- Heat barrier in the lid of a 300 °C column oven, between the hot steel roof plate and the lid's frame. Gas tubes, wiring and hands are above it.
- The gap between plate and frame is 25 mm. The oven's mouth below is 208 x 111 mm.
- Datum: lid centreline and front face; (right, rearward) in mm.
- Two 10 mm tubes, inlet and detector, pass through at (±74, 108). Oven air must not escape along them. Each has a nut under the frame, 18.5 mm across corners, reaching 4.8 mm down into the gap.
- Threaded collars and screw ends stand up to 3 mm above the roof plate at (−54, 137), (−94, 79) and (±22.2, 105).
- Posts of 4.2 mm diameter join plate and frame at (0, 10), (±132, 10) and (±131, 200). The plate's rear edge turns up at 209.
- It carries only its own weight, with the lid tilted up to 90°.
- One per instrument, 1,500 a year.

Ceramic fibre board takes 300 °C and holds its shape when the lid tilts. At 25 mm it fills the gap, so plate and frame hold it without fixings. Over the mouth it passes about 0.1 W/m K × 0.023 m² × 280 K / 0.025 m = 26 W.

The outline, 252 x 192 mm, stays about 3 mm inside the posts, so they need no holes and the board keeps a plain rectangle.

The tube holes are 10.2 mm, only 0.1 mm clear all round, because any gap there would leak hot air into the lid. Round each, a recess 24 mm wide and 5.5 mm deep takes the nut and leaves 19.5 mm of board beneath.

The collars and screw ends are on the opposite face from the nuts. Their four 9 mm holes go right through, so everything is milled from above in one clamping.

CAD program (OpenSCAD, mm):

```openscad
// Roof insulation. It fits closely round inlet and detector, which keeps the oven's air in.

$fn = 96;

eps = 0.01;
sides = [1, -1];
board = 25;
zone_x = 74;
zone_y = 108;
zones = [[-zone_x, zone_y], [zone_x, zone_y]];  // inlet, detector
nut_recess = 5.5;
cup_screws = [for (s = sides) [-zone_x + s * 20, zone_y + s * 29]];
hanger_x = 19;
hook_r = 3.2;
hanger_screws = [for (s = sides) [s * (hanger_x + hook_r), 105]];

module drill(d, points) {
    for (p = points)
        translate([p[0], p[1], -eps])
            cylinder(d = d, h = board + 2 * eps);
}

module nut_recesses() {
    for (p = zones)
        translate([p[0], p[1], board - nut_recess])
            cylinder(d = 24, h = nut_recess + eps);
}

difference() {
    translate([-252 / 2, 15, 0])
        cube([252, 207 - 15, board]);
    drill(10.2, zones);
    nut_recesses();
    drill(9, concat(cup_screws, hanger_screws));
}
```
